Where wires leave the hollow centre of a robot joint they bend toward a tie beside the axis, and they twist as the joint turns 175° each way. A metal edge there would wear through their insulation.

The part that prevents this sits in the joint's output flange. Measured inward from the flange's front face:

- a metal lip with an 18 mm bore, from 0 to 1 mm;
- behind it a 20 mm bore;
- the end of a metal tube, 18 mm inside, at 2 mm. It is fitted after this part and stays for good.

The wires have PTFE insulation and form a loose bundle about 4.5 mm thick. Leave them at least 14 mm of opening. The part must not come loose in years of shaking, and no glue may reach the wires. Make 800 a year.

The wires must slide over a soft, slippery edge. Acetal does that without grease, and a ring this small is quickly turned from rod with no mould to pay for.

A collar 19.9 mm across and 1 mm thick fills the space between the flange's lip and the end of the tube. Once the tube is in, the liner can't leave, so it needs no glue of its own.

A nose 17.9 mm across passes through the lip and stands 1 mm in front of it, so the bending wires touch plastic and never the metal edge. The bore is 15.9 mm, which leaves a 1 mm wall in the nose and lets each wire turn freely. The mouth has a 0.6 mm chamfer where the wires lean on it. The whole part is 3 mm long.

CAD program (OpenSCAD, mm):

```openscad
// Large cable liner.

$fn = 96;

BOND = 0.1;  // glue gap, on the diameter; the liner has the same gap as play, without glue
tube_d = 20;  // cable tube

// cable tube, the flange's lip, and the liner that is shut in between them
TUBE_WALL = 1;
TUBE_LIP = 1;
LINER_T = 1;

// A slippery mouth for the cable tube, in which the wires turn freely.
module cable_liner_profile() {
    collar = (tube_d - BOND) / 2;
    seat = TUBE_LIP;
    edge = 0.6;
    nose = collar - TUBE_WALL;
    bore = nose - LINER_T;

    polygon([
        [bore + edge, -LINER_T],
        [nose, -LINER_T],
        [nose, seat],
        [collar, seat],
        [collar, seat + LINER_T],
        [bore, seat + LINER_T],
        [bore, edge - LINER_T]
    ]);
}

module cable_liner() {
    rotate_extrude() cable_liner_profile();
}

cable_liner();
```
